This is a corner post of the body frame on a drone's hub. The frame carries covers, a lid and avionics; allow 30 kg on four posts, at 2 g in any direction.

Datum is the post's axis at its foot, x outboard, y toward the middle of the body:
- It is welded to a 4 mm aluminium pad, and to a stay at x = 27.5, y = −8, heights 78 to 108 mm.
- A cross beam, 30 mm wide and 60 high, ends at x = −27.5, centred on y = 10. A side rail of the same section ends at y = 27.5, centred on x = −10. Both span heights 342 to 402 mm.
- A thin side panel lies on the plane x = 27.5. Its 4 mm rivets are at y = 17, at heights 127, 232 and 337 mm.
- The top must stay below the rails' tops, and takes a plastic plug.

Outdoor use; 48 a year.

Four neighbours want flat faces 27.5 mm from the axis, so I choose square tube of 55 mm in 6061-T6, which gives them all without brackets.

The load is light. A quarter of 30 kg at 2 g is 147 N; at the top of the post it bends the foot by 147 x 372 = 55 N m, which makes 10 MPa with a 1.5 mm wall. That wall is still thick enough to weld and to hold blind rivets.

The post is 372 mm long, sawn square at both ends. It therefore ends halfway up the rails, which leaves 30 mm of height for each weld, and the plug stays below the covers.

Three 4.2 mm holes in the outboard face take the panel's rivets. They are drilled in a jig after the frame is welded. Powder coat follows on the finished frame.

The part in build123d (millimetres):

```python
"""Right post."""

import math
from collections import namedtuple
from build123d import *

ARM_Z = 826
CORE = {3: 2.5, 4: 3.3, 5: 4.2, 6: 5, 8: 6.8, 10: 8.5, 20: 18.5}
RIVET_HOLE = 4.2
DECK_T, DECK_GAP = 3, 90  # aluminium
CEILING_Z = ARM_Z + DECK_GAP / 2
DECK_Z = CEILING_Z + DECK_T
LEG = 55
LEG_R = 4
LEG_Y = 340
POST_TOP = 1250
RAIL_WALL = 1.5
FRAME_PAD_T = 4
BAY_SIDE_RIVET_Y = 323
BAY_SIDE_RIVET_Z = (1005, 1110, 1215)
LOW = (Align.CENTER, Align.CENTER, Align.MIN)
X = Vector(1, 0, 0)
Bore = namedtuple("Bore", "at way d deep thread ream", defaults=(0, False))  # thread: its length, where the hole is tapped


def sin(a):
    return math.sin(math.radians(a))


def cos(a):
    return math.cos(math.radians(a))


def tan(a):
    return math.tan(math.radians(a))


def outline(corners):
    """A face through corners (x, y) or (x, y, radius)."""
    spots, ends = [Vector(*c[:2]) for c in corners], []
    for k, (p, corner) in enumerate(zip(spots, corners)):
        back, on = (spots[k - 1] - p).normalized(), (spots[(k + 1) % len(spots)] - p).normalized()
        r, half = corner[2] if len(corner) > 2 else 0, back.get_angle(on) / 2
        ends.append((p + back * (r / tan(half)), p + (back + on).normalized() * (r / sin(half) - r), p + on * (r / tan(half))) if r else (p, p, p))
    edges = []
    for (a, middle, b), after in zip(ends, ends[1:] + ends[:1]):
        edges += [Edge.make_three_point_arc(a, middle, b)] if (a - b).length > 1e-6 else []
        edges += [Edge.make_line(b, after[0])] if (b - after[0]).length > 1e-6 else []
    face = Face(Wire(edges))
    return face if face.normal_at().Z > 0 else -face


def oblong(x0, x1, y0, y1, r=0):
    return outline([(x0, y0, r), (x1, y0, r), (x1, y1, r), (x0, y1, r)])


def rod(at, way, d, length, mode=Mode.ADD):
    with Locations(Plane(at, z_dir=way)):
        Cylinder(d / 2, length, align=LOW, mode=mode)


def drill(bores):
    for b in bores:
        if b.thread:
            rod(b.at, b.way, b.d, b.thread, Mode.SUBTRACT)
        if b.deep > b.thread:
            rod(b.at, b.way, CORE[b.d] if b.thread else b.d, b.deep, Mode.SUBTRACT)


Tube = namedtuple("Tube", "w h wall r length start end bores", defaults=(0, 0, ()))  # along z; the mitres lean with x
SIDES = (1, -1)
FRAME_Z = DECK_Z + FRAME_PAD_T
POST = Tube(LEG, LEG, RAIL_WALL, LEG_R, POST_TOP - FRAME_Z)
POST_BORES = {s: [Bore((LEG / 2, s * (BAY_SIDE_RIVET_Y - LEG_Y), z - FRAME_Z), -X, RIVET_HOLE, RAIL_WALL) for z in BAY_SIDE_RIVET_Z] for s in SIDES}
LEFT_POST, RIGHT_POST = (POST._replace(bores=POST_BORES[s]) for s in SIDES)
tube = RIGHT_POST

w, h, wall, r, length, start, end, bores = tube
with BuildPart() as piece:
    with BuildSketch(Plane.XY.offset(-2 * w)):
        add(oblong(-w / 2, w / 2, -h / 2, h / 2, r))
        add(oblong(wall - w / 2, w / 2 - wall, wall - h / 2, h / 2 - wall, max(r - wall, 0)), mode=Mode.SUBTRACT)
    extrude(amount=length + 4 * w)
    split(bisect_by=Plane((0, 0, 0), z_dir=(-sin(start), 0, cos(start))), keep=Keep.TOP)
    split(bisect_by=Plane((0, 0, length), z_dir=(-sin(end), 0, cos(end))), keep=Keep.BOTTOM)
    drill(bores)

result = piece.part
```
